- Closes either end of a liquid nitrogen flask that hangs in a vacuum jacket; both ends are to be alike.
- Datum: the flask's axis and the outer face of the end.
- Flask body: a rolled tube 180 mm outside with a 1.52 mm wall, whose edge lies 25 mm from the datum face. Welded.
- Centre: a round spigot of 41.275 mm is joined in, a filling neck at one end and a copper cold conductor at the other.
- Jacket: 213 mm inside, with 8 mm of insulation round the flask.
- Load: 0.1 MPa from inside, 6 kg of liquid, and repeated cooling from room temperature to −196 °C.
- It must not leak into the jacket.
- 120 a year.

The pressure acts outward on a nearly flat disc, so bending sets the thickness. On an 87 mm radius, 3.04 mm of sheet sees 0.75 × 0.101 × (87/3.04)² = 62 MPa if the rim is rigid. The rim turns a little and the central hole adds to it, so I estimate 85 MPa, still to be tested. Annealed 304 yields at about 205 MPa. Half the thickness would quadruple both figures and fail. The 304 also stays tough at −196 °C.

A domed end would be thinner, but it would take height from the flask and give the spigots no flat seat.

The end is spun over a simple former, which 120 a year can carry. The inside corner radius is 20 mm, gentle for spinning and free of a sharp stress step. The skirt is 25 mm deep, so about 2 mm stays straight beyond the bend for the weld. The central hole is 41.375 mm, 0.05 mm clear all round for welding or brazing.

CAD program (CadQuery, mm):

```python
"""Flask end. The upper one takes the neck's collar, the lower one the cold stem.

Drawn as the upper one: the flask's axis is z, the outer face lies at z = 350 and the skirt points down to z = 325.
"""

import cadquery as cq

FLASK_D = 180
FLASK_Z = (30, 350)
FLASK_SEAMS = (55, 325)
END_T = 3.04
COLLAR = (41.275, 38.275, 20)

BEND_R = 20  # inside radius of the knuckle

outer_r = FLASK_D / 2
inner_r = outer_r - END_T
hole_r = COLLAR[0] / 2 + 0.05
seam, top = FLASK_SEAMS[1], FLASK_Z[1]
bend_x = inner_r - BEND_R
bend_z = top - END_T - BEND_R

result = (
    cq.Workplane("XZ")
    .moveTo(outer_r, seam)
    .lineTo(outer_r, bend_z)
    .tangentArcPoint((bend_x, top), relative=False)
    .lineTo(hole_r, top)
    .lineTo(hole_r, top - END_T)
    .lineTo(bend_x, top - END_T)
    .tangentArcPoint((inner_r, bend_z), relative=False)
    .lineTo(inner_r, seam)
    .close()
    .revolve(360, (0, 0, 0), (0, 1, 0))
)
```
